- Gives a signal beacon a level seat on the sloping, rounded top edge of a robot's side housing.
- Coordinates from the ground under the base's middle: x left, y rear, z up.
- Beacon: 64 mm across, 90 g, axis at x = 288, y = −95, flat base at z = 818. It has three M4 threads on a 22 mm radius, at 60°, 180° and 300° from +x, and a lead in its middle.
- Housing: top at z = 810 where x = 256, falling 3° outward, then rounding over with a 26 mm radius into a side face at about x = 317.
- The housing has 9 mm holes under the three threads and a 10 mm hole for the lead. Screws come from inside it.
- Prisoners can reach the beacon; nothing may be undone from outside.
- 10 needed yearly.

Under one half of the beacon the housing is nearly flat, and under the other it drops away round an edge. The foot is therefore a 62 mm cylinder with the housing's shape cut out of its underside, 0.2 mm clear for glue. It is about 8 mm thick at the inner side and reaches down to z = 795 over the rounded edge, so no gap shows. A free-form underside like this is simplest to print in PA12; it is then painted.

The diameter is 2 mm less than the beacon's, so the lens overhangs the joint.

The screws come up from inside the housing. Each passes a 9 mm counterbore and bears on 3 mm of material, so an M4 × 8 reaches 5 mm into the beacon. From outside there is no screw head at all. A 10 mm hole in the middle passes the lead.

CAD program (CadQuery, mm):

```python
"""Left beacon foot."""

import math
import cadquery as cq

BOND = 0.2
DRAFT = 3  # degrees, on formed walls
SIDE_X, SIDE_HALF, SIDE_TOP = 256, 338, 810
SIDE_CROWN, SIDE_CROWN_AT, SIDE_ROUND = 6500, (-150, 290), 26
BEACON_AT = (288, -95)
BEACON_D = 64
BEACON_Z = 818


def side_body(inset):
    """The top of the formed side cover under the beacon: drafted wall, domed face and a rounded edge, all inset from the outside."""
    back, front, bottom = SIDE_X - 10, SIDE_HALF + 2, SIDE_TOP - 110
    slope = math.tan(math.radians(DRAFT))
    top = SIDE_TOP - inset
    crown = cq.Workplane(
        cq.Plane(origin=(SIDE_HALF - SIDE_CROWN, *SIDE_CROWN_AT), xDir=(-1, 0, 0), normal=(0, 0, 1))
    ).sphere(SIDE_CROWN - inset)
    return (
        cq.Workplane("XZ", origin=(0, BEACON_AT[1] + 55, 0))
        .polyline([
            (back, bottom),
            (front, bottom),
            (front, top - (front - SIDE_X) * slope),
            (back, top - (back - SIDE_X) * slope),
        ])
        .close()
        .extrude(110)
        .intersect(crown)
        .faces("%SPHERE")
        .edges(">Z")
        .fillet(SIDE_ROUND - inset)
    )


CLEAR = {3: 3.4, 4: 4.5, 5: 5.5, 6: 6.6, 8: 9}


def make_left_beacon_foot():
    foot = (
        cq.Workplane("XY", origin=(*BEACON_AT, SIDE_TOP - 15))
        .circle((BEACON_D - 2) / 2)
        .extrude(BEACON_Z - SIDE_TOP + 15)
        .cut(side_body(-BOND))
    )
    cable = cq.Workplane("XY", origin=(*BEACON_AT, SIDE_TOP - 15)).circle(10 / 2).extrude(30)
    seats = cq.Workplane("XY", origin=(*BEACON_AT, BEACON_Z - 3)).polarArray(22, 60, 360, 3)
    screws = seats.circle(CLEAR[4] / 2).extrude(15, both=True)
    heads = (
        cq.Workplane("XY", origin=(*BEACON_AT, BEACON_Z - 3))
        .polarArray(22, 60, 360, 3)
        .circle(9 / 2)
        .extrude(-30)
    )
    return foot.cut(cable).cut(screws).cut(heads)


result = make_left_beacon_foot()
```
